Six diagonals stiffen a six-sided deck between its long and short spokes, which alternate every 60° and are all 80 mm wide and 140 mm deep. Each diagonal leaves a long spoke's side 1,850 mm from the deck's centre, over a support, and runs inward to the side of the next short spoke, near a load pad. It must stay below the spokes' tops. The pad's load, shared by two diagonals, puts about 1.0 kN upright on the inner end while both ends are held from tilting. Half of them lean to the left and half to the right. The yearly need is 60.

S355 hollow section, 60 × 40 × 3 mm, is sawn and set with its 60 mm side upright, because the load is upright. The axis is 1,557 mm long. With both ends held, 1.0 kN gives 1,000 × 1,557 / 2 = 0.78 kN·m, about 93 MPa on a section modulus of 8.4 cm³.

The brace meets the long spoke at 38° and the short one at 82°; with the 60° between the spokes that closes the triangle. The ends are therefore cut 52° and 8° from square, and each lies flat on its spoke for welding.

The section is symmetrical, so a brace turned over fits the opposite hand, and one cutting setup serves all six.

CAD program (CadQuery, mm):

```python
"""Deck brace, about its own middle: z runs along it from the long spoke to the short one, the upright 60 mm side lies along y, and +x looks away from the deck's centre."""

import math
import cadquery as cq

SPOKE_W = 80
BRACE_H = 60
BRACE_W = 40
BRACE_WALL = 3
BRACE_R, BRACE_MITRES = 1850, (52, 8)  # they leave the long spokes over the posts; their cuts there and at the short ones
COS30 = math.cos(math.radians(30))
BRACE_L = (BRACE_R * COS30 - 3 * SPOKE_W / 4) / math.cos(math.radians(BRACE_MITRES[1]))
width = BRACE_W
height = BRACE_H
wall = BRACE_WALL
length = BRACE_L
mitres = BRACE_MITRES

bar = (
    cq.Workplane("XY")
    .rect(width, height)
    .extrude(length / 2 + 2 * width, both=True)
    .edges("|Z")
    .fillet(2 * wall)
)
bore = (
    cq.Workplane("XY")
    .rect(width - 2 * wall, height - 2 * wall)
    .extrude(length / 2 + 2 * width, both=True)
    .edges("|Z")
    .fillet(wall)
)

# side view of the brace between its two mitres
low, high = (width * math.tan(math.radians(mitre)) for mitre in mitres)
mitred = (
    cq.Workplane("XZ")
    .polyline([
        (-width, -length / 2 + low),
        (width, -length / 2 - low),
        (width, length / 2 + high),
        (-width, length / 2 - high),
    ])
    .close()
    .extrude(height, both=True)
)

result = bar.cut(bore).intersect(mitred)
```
